- Carries a 120 kg flange motor upright on the steel head plate of a floor grinder, with the motor's face 25 mm above the plate so that its shaft ends at the right height.
- Datum: the plate's top face. It has a centring recess of 250 mm diameter, 5 mm deep, and four M16 threads on a 300 mm circle.
- Motor side: FF300 flange, 350 mm across, with a 249.9 mm spigot 5 mm long and holes matching the plate's threads.
- Six screw heads on a 114 mm circle stand 5 mm above the datum and must stay clear.
- The motor drives a jaw coupling below, so the two centrings must agree.
- Loads: 145 N m of peak torque. When the machine is tipped back 70 degrees, the motor hangs sideways with its centre of mass some 230 mm from its face.
- 400 a year.

This is a spacer that must also hand the centring on from plate to motor. I turn it from aluminium tube, with a spigot of 249.9 mm below and a 250 mm recess above, each cut together with its face. The plate's recess is 5 mm deep and the motor's spigot 5 mm long. A ring cut to the same 5 mm would leave no room at the end, so either spigot could touch bottom before the faces meet and keep the joint from seating. The ring's spigot is therefore 4.5 mm long and its recess 5.5 mm deep, which leaves 0.5 mm at the end of each.

Tipped back, the motor puts about 120 × 9.81 × 0.94 × 0.255 = 280 N m on the lower joint. The ring only sees this as pressure under a face 350 mm across, so strength does not call for steel. In aluminium it weighs about 3.6 kg, against more than 10 in steel.

The outside matches the motor's flange, so the flange is backed right to its edge. The 230 mm bore passes the screw heads with 50 mm to spare all round and leaves a 10 mm ledge under the recess. Four 17.5 mm through holes let the motor's own screws clamp motor, ring and plate together, so the ring needs no threads.

The part in CadQuery (millimetres):

```python
"""Motor ring. It raises the motor by what its shaft needs, and clears the heads of the hub's screws.

z points up from the floor; the head plate's top face, the datum, lies at z = 310.
"""

import math
import cadquery as cq

CLEAR = {3: 3.4, 4: 4.5, 5: 5.5, 6: 6.6, 8: 9, 10: 11, 12: 13.5, 16: 17.5}
BEARING = {6013: (65, 100, 18), 6017: (85, 130, 22), 6207: (35, 72, 17), 6208: (40, 80, 18)}  # ISO 15: bore, outside, width
EASY = 0.1
LEAD_IN = 0.5


def polar(r, angle, centre=(0, 0)):
    return (centre[0] + r * math.cos(math.radians(angle)), centre[1] + r * math.sin(math.radians(angle)))


def ring(count, d, start=0, centre=(0, 0)):
    return [polar(d / 2, start + 360 * k / count, centre) for k in range(count)]


CENTRE_HIGH_Z = 184
CENTRE_END = CENTRE_HIGH_Z + BEARING[6013][2]
MOTOR_SHAFT_L = 110
JAW_GAP = 20
SPIDER_Z = CENTRE_END + 3
SHAFT_END = SPIDER_Z + JAW_GAP
MOTOR_Z = SHAFT_END + MOTOR_SHAFT_L
PLATE_Z = 290
PLATE_T = 20
PLATE_TOP = PLATE_Z + PLATE_T
MOTOR_SPIGOT = (250, 5)
MOTOR_FLANGE = (350, 12)
MOTOR_BOLTS = ring(4, 300, 45)
END_ROOM = 0.5  # between the end of each spigot and the floor of its recess, so that the faces meet first
SPIGOT_END = PLATE_TOP - MOTOR_SPIGOT[1] + END_ROOM


def outer_corner(edge):
    """True for all but the two inner corners, at the root of the spigot and the floor of the recess."""
    z = edge.Center().z
    at_end = min(z - SPIGOT_END, MOTOR_Z - z) < 0.01
    return at_end or abs(edge.radius() - MOTOR_SPIGOT[0] / 2) > 1


piece = (
    cq.Workplane("XY", origin=(0, 0, SPIGOT_END))
    .circle((MOTOR_SPIGOT[0] - EASY) / 2)
    .extrude(PLATE_TOP - SPIGOT_END)
    .faces(">Z")
    .workplane()
    .circle(MOTOR_FLANGE[0] / 2)
    .extrude(MOTOR_Z - PLATE_TOP)
    .faces(">Z")
    .workplane()
    .cboreHole(230, MOTOR_SPIGOT[0], MOTOR_SPIGOT[1] + END_ROOM)
)
piece = piece.edges("%CIRCLE").filter(outer_corner).chamfer(LEAD_IN)

result = (
    piece.cut(
        cq.Workplane("XY", origin=(0, 0, PLATE_TOP))
        .pushPoints(MOTOR_BOLTS)
        .circle(CLEAR[16] / 2)
        .extrude(MOTOR_Z - PLATE_TOP)
    )
)
```
